The two blades of a drone's rotor swing on pivots between a lower bar, which is fixed to the hub, and the part that you are to design. It ties the outer ends of both pivots together.

From the rotor's axis, the pivots stand at ±84 mm. Each has a hardened sleeve, 13.97 mm across, that ends 3.05 mm above a shim ring of 30 mm diameter. Your part must stand hard on the sleeves' ends, locate on their outsides and cover the rings, leaving them 0.05 mm of play. An M8 button-head screw, with a 14 mm head, comes down through each sleeve and draws everything tight. The blades swing close below, so nothing may hang under the rings' level. Above it is free.

At 2,200 rpm the blades' pull and lift together stretch it with up to 8 kN from pivot to pivot. It flies in rain, and every gram turns. Quantity: 480 a year.

The load is a pull between two points, so the part is a flat strap, milled from 7075-T6 in two set-ups and anodised. It is 30 mm wide with round ends, which cover the shim rings.

Two windows of 48 x 14 mm take out about 21 g where the strap can spare it. They leave rails of 8 mm on each side: 2 x 8 x 6 = 96 mm², or 83 MPa at 8 kN. That is low for 7075 and leaves room for the changing part of the load.

Each sleeve enters a 14 mm seat, 3 mm deep with a 0.3 mm lead-in. The seat's floor stands on the sleeve's end, which leaves the ring its play, and the pull goes through a close fit and not only through friction. The seat would leave just 3 mm of the 6 mm web under the screw's head. A boss of 26 mm diameter raises the ends to 8 mm and leaves 5 mm there.

CAD program (build123d, mm):

```python
"""Upper blade clamp."""

import math
from collections import namedtuple
from build123d import *

LEAD_IN = 0.5
UP = (0, 0, 1)
SIDES = (1, -1)
PIVOT_R = 84
CLAMP_W = 30
PILLAR_FROM = 60
STRAP_WEB = 6
STRAP_TOP = 8
STRAP_BOSS_D = 26
PIVOT_D = 14
PIVOT_BORE = 8.4
PIVOT_SINK = 3
SEAT_LEAD_IN = 0.3
Bore = namedtuple("Bore", "at along d depth tap tap_depth flat pitch reamed", defaults=(0, 0, False, 0, False))


def drilled(bores):
    """What the drills and taps take away."""
    cuts = []
    for b in bores:
        r, major = b.d / 2, b.tap / 2
        thread = [(major, -1), (major, b.tap_depth), (r, b.tap_depth)] if b.tap else [(r, -1)]
        point = 0 if b.flat else r / math.tan(math.radians(59))
        cuts.append(Plane(b.at, z_dir=b.along) * turned([(0, -1), *thread, (r, b.depth), (0, b.depth + point)]))
    return cuts


def turned(profile):
    """A body about z, from (radius, z) points."""
    with BuildPart() as body:
        with BuildSketch(Plane.XZ):
            Polygon(*profile, align=None)
        revolve(axis=Axis.Z)
    return body.part


def lead_in(d, mouth, along, size=LEAD_IN):
    """The chamfer at the mouth of a bore."""
    return Plane(mouth, z_dir=along) * turned([(0, 0), (d / 2 + size, 0), (d / 2 - 1, size + 1), (0, size + 1)])


def sleeve_seats(z, along):
    return [cut for s in SIDES for cut in (*drilled([Bore((s * PIVOT_R, 0, z), along, PIVOT_D, PIVOT_SINK, flat=True)]), lead_in(PIVOT_D, (s * PIVOT_R, 0, z), along, SEAT_LEAD_IN))]


def upper_clamp_plan():
    with BuildSketch() as plan:
        SlotCenterToCenter(2 * PIVOT_R, CLAMP_W)
        with GridLocations(PILLAR_FROM, 0, 2, 1):
            SlotOverall(48, 14, mode=Mode.SUBTRACT)
    return plan.sketch


with BuildPart() as clamp:
    extrude(upper_clamp_plan(), STRAP_WEB)
    with GridLocations(2 * PIVOT_R, 0, 2, 1):
        Cylinder(STRAP_BOSS_D / 2, STRAP_TOP, align=(Align.CENTER, Align.CENTER, Align.MIN))
        Hole(PIVOT_BORE / 2)
    add(sleeve_seats(0, UP), mode=Mode.SUBTRACT)

result = clamp.part
```
